An outdoor substation of about 1,150 kg hangs from two lifting eyes, one on each side of its upper cabinet, and this part takes one eye's 5.6 kN past the cabinet's 2 mm wall into the frame. Measured up from the cabinet's foot, the frame's channel, flush with the wall, lies from −100 to 0 and has 11 mm holes at −70 and −30 on the eye's centre line; a gap 64 mm wide in a neighbouring sheet starts at −92, and the roof's turned-down edge begins at +1,120. An 8 mm eye plate stands on the part's outer face from 0 upwards, with its eye at +1,037, about 32 mm out, and is welded at its top to the roof's edge. 600 are needed a year.

The pull has to reach the channel without relying on thin sheet, so the part is one straight tie from just under the roof's edge to the channel's bolts. Flat bar, 60 × 6 in S235, gives the section as bought and needs only sawing to 1,207 mm and two drilled holes.

The holes are 11 mm for M10, 20 and 60 mm from the lower end. At a hole 49 × 6 = 294 mm² remain, so 5.6 kN gives 19 MPa in plain tension. The eye pulls about 35 mm outside the bar's middle, and those 200 N·m would put 550 MPa in the bare bar, far past S235's 235. So the eye plate has to bear on the roof's edge too: the pull presses its top inward there, and the roof and the lower bolt, 1,190 mm apart, take the couple with about 170 N each. That leaves 12 N·m in the bar at the eye plate's foot, or 33 MPa, and some 50 MPa with the tension. The 60 mm width passes the 64 mm gap with 2 mm each side and gives the eye plate a flat seat for its long welds. The top ends 3 mm below the roof's edge. The bar is welded to the cabinet wall and painted with it.

CAD program (OpenSCAD, mm):

```openscad
// Lug pad. x runs up the bar from its lower end, 90 mm below the cabinet's foot; z runs out from the wall.
// The heights below count from the ground, with the cabinet's foot at 1573.

$fn = 96;

clear_10 = 11;  // clearance hole for M10
lug_pad_w = 60;
lug_pad_t = 6;
lug_pad_ends = [1483, 2690];
lug_fix_z = [1503, 1543];  // bolt holes to the frame's channel
eps = 0.1;

// drilled: places of the holes of diameter d along the bar.
module flat_bar(length, d, drilled, w, t) {
    difference() {
        translate([0, -w / 2, 0])
            cube([length, w, t]);
        for (x = drilled)
            translate([x, 0, -eps])
                cylinder(d = d, h = t + 2 * eps);
    }
}

foot = lug_pad_ends[0];
top = lug_pad_ends[1];

flat_bar(top - foot, clear_10, [for (z = lug_fix_z) z - foot], lug_pad_w, lug_pad_t);
```
